- Spans a bench printer's deck and carries the print carriage, its motor and the machine's handle. 400 a year.
- Datum: middle of the top front edge, 130 mm above the deck; x right, y back.
- Stepper at x 234, y 43: M3 on 31 mm square, 22 mm pilot, 4 mm of belt adjustment along x. Idler stud at x −247, y 43.
- An aluminium rail seat below: M3 studs at y 16, x −187, −87, 63 and 163; M3 screws at y 43, x −164, −8 and 148.
- Handle: M4 at x ±64, y 43.
- Deck: M4 at x ±250, y −12. A separate post nests in each end and carries the rear feet. M3 screws hold it, front and rear, at x ±230, 8.5 mm below the top, and at x ±250, 28.5 mm below.
- Home switch under the top: two countersunk M3 at y 58, x −220 and −198.
- Cable cover on the front of the right leg: M3 at x 250, 66 and 107 mm below the top.
- Belt clamp: with the carriage at x 134, its four M3 screws face back at x 123 and 145, 13.2 and 22.8 mm below the top.
- A carriage plate passes from front to back 26.5 mm below the top. At least 470 mm clear between the legs.
- Loads: 140 N lift; 100 N down on the carriage, at y −79.
- Wiped with alcohol.

One folded sheet makes top, front, both front legs and their foot tabs, so the visible face has no seam. It is 1.52 mm stainless 304, laser cut. The foot tabs and the short rear flange are folded before the front.

The channel is 68 mm deep. The front flange hangs 17 mm and the rear one 24.5 mm, which leaves 2 mm over the carriage plate. The section has about 6,500 mm⁴, so 100 N in the middle of the 480 mm opening bends it 0.18 mm. The twist falls mainly on the rail seat and is still to be tested.

Legs are 20 mm wide and widen by 9 mm in a gusset under the top. At the ends the rear flange drops to 35 mm, to take two screws into each post.

Slots under the motor give the belt its 4 mm. Four 6 mm openings in the rear flange, the lower two open at its edge, let a driver reach the belt clamp before the carriage plate is fitted. The plate's chain arm and home flag then cover the screws.

CAD program (CadQuery, mm):

```python
"""Beam."""

import cadquery as cq

FRAME = 1.52
CLEAR = {3: 3.4, 4: 4.5, 5: 5.5}  # ISO 273, medium
ACCESS = 6
MOTOR_HOLES = 31
MOTOR_PILOT = 22


def grid(wide, deep, x=0, y=0):
    """The four corners of a hole pattern."""
    return [(x + i * wide / 2, y + j * deep / 2) for i in (-1, 1) for j in (-1, 1)]


BASE_W = 520
HALF = BASE_W / 2
BELT_OFF = 27
CLAMP_HOLES = (22, 9.6)
BELT_DROP = 16.5  # from the sheet that carries motor and idlers to the middle of the belt
TAKE_UP = 4  # length of the tensioning slots
SWITCH_HOLES = 22
BRIDGE_H = 130
BRIDGE_D = 68
LEG_W = 20
FLANGE_H = 17
LEG_X = HALF - LEG_W / 2
GUSSET_W, GUSSET_TOP, GUSSET_LOW = 9, 22, 30
REAR_FLANGE_H, REAR_EAR = 24.5, 35
CORNER_SCREWS = [(230, -8.5), (LEG_X, -28.5)]
TAB_L, TAB_HOLE = 19, 12
COVER_SCREWS = (-66, -107)
HANDLE_SPAN = 128
X_TRAVEL, HEAD_X, X_BELT_Y, X_MOTOR_X, X_IDLER_X = 330, 134, 43, 234, -247
SEAT_X = -12
SEAT_SCREWS = [-8 + k * 156 for k in (-1, 0, 1)]
RAIL_Y = X_BELT_Y - BELT_OFF
SEAT_STUDS = [(SEAT_X + x, RAIL_Y) for x in (-175, -75, 75, 175)]
BRACKET_Y = -9
FLAG_X = -13
FLAG_Y = 67
X_SWITCH = (HEAD_X - X_TRAVEL + FLAG_X, BRACKET_Y + FLAG_Y)  # the home switch, under the left end of the top
X_SWITCH_SCREWS = [(X_SWITCH[0] + k * SWITCH_HOLES / 2, X_SWITCH[1]) for k in (-1, 1)]
BEAM_SINK = 5.6  # the beam is too thin for the full countersink, so these two heads stand a little proud


def mirrored(points):
    return [(k * u, v) for k in (-1, 1) for u, v in points]


t, inner, foot = FRAME, HALF - LEG_W, FRAME - BRIDGE_H
window = [(inner, -BRIDGE_H), (inner, -GUSSET_LOW), (inner - GUSSET_W, -GUSSET_TOP), (inner - GUSSET_W, -FLANGE_H)]

# rear flange, top, front with its two legs, foot tabs
outside = [(BRIDGE_D, -REAR_EAR), (BRIDGE_D, 0), (0, 0), (0, foot), (-TAB_L, foot)]
inside = [(-TAB_L, foot - t), (t, foot - t), (t, -t), (BRIDGE_D - t, -t), (BRIDGE_D - t, -REAR_EAR)]
beam = cq.Workplane("YZ").polyline(outside + inside).close().extrude(HALF, both=True)

# bends: t inside, 2 * t outside
for y, z, radius in [
    (BRIDGE_D, 0, 2 * t),
    (BRIDGE_D - t, -t, t),
    (0, 0, 2 * t),
    (t, -t, t),
    (0, foot, t),
    (t, foot - t, 2 * t),
]:
    beam = beam.edges(cq.selectors.NearestToPointSelector((0, y, z))).fillet(radius)

rear = cq.Workplane("XZ", origin=(0, BRIDGE_D, 0))
beam = beam.cut(
    rear.polyline(window + [(-x, z) for x, z in window[::-1]]).close().extrude(BRIDGE_D + TAB_L)
)
beam = beam.union(
    cq.Workplane("XY")
    .box(2 * inner, t, REAR_FLANGE_H - FLANGE_H, centered=(True, False, False))
    .translate((0, BRIDGE_D - t, -REAR_FLANGE_H))
)
beam = beam.edges("|Z").edges("<Y").fillet(4)

beam = beam.cut(
    cq.Workplane("XZ", origin=(0, BRIDGE_D, 0))
    .pushPoints(mirrored(CORNER_SCREWS) + [(LEG_X, z) for z in COVER_SCREWS])
    .circle(CLEAR[3] / 2)
    .extrude(BRIDGE_D)
)
# a way to the belt clamp's screws
beam = beam.cut(
    cq.Workplane("XZ", origin=(0, BRIDGE_D, 0))
    .pushPoints(grid(*CLAMP_HOLES, HEAD_X, -t - BELT_DROP))
    .circle(ACCESS / 2)
    .extrude(t)
)

# top, and the screw holes of the foot tabs
result = (
    beam.faces(">Z")
    .workplane(origin=(0, 0, 0))
    .pushPoints(SEAT_STUDS)
    .hole(3, t)
    .pushPoints([(X_MOTOR_X, X_BELT_Y)])
    .slot2D(TAKE_UP + MOTOR_PILOT + 0.3, MOTOR_PILOT + 0.3)
    .cutBlind(-t)
    .pushPoints(grid(MOTOR_HOLES, MOTOR_HOLES, X_MOTOR_X, X_BELT_Y))
    .slot2D(TAKE_UP + CLEAR[3], CLEAR[3])
    .cutBlind(-t)
    .pushPoints([(X_IDLER_X, X_BELT_Y)])
    .hole(5, t)
    .pushPoints([(x, X_BELT_Y) for x in SEAT_SCREWS])
    .hole(CLEAR[3], t)
    .pushPoints(mirrored([(HANDLE_SPAN / 2, X_BELT_Y)]))
    .hole(CLEAR[4], t)
    .pushPoints(X_SWITCH_SCREWS)
    .cskHole(CLEAR[3], BEAM_SINK, 90, t)
    .pushPoints(mirrored([(LEG_X, -TAB_HOLE)]))
    .hole(CLEAR[4])
)
```
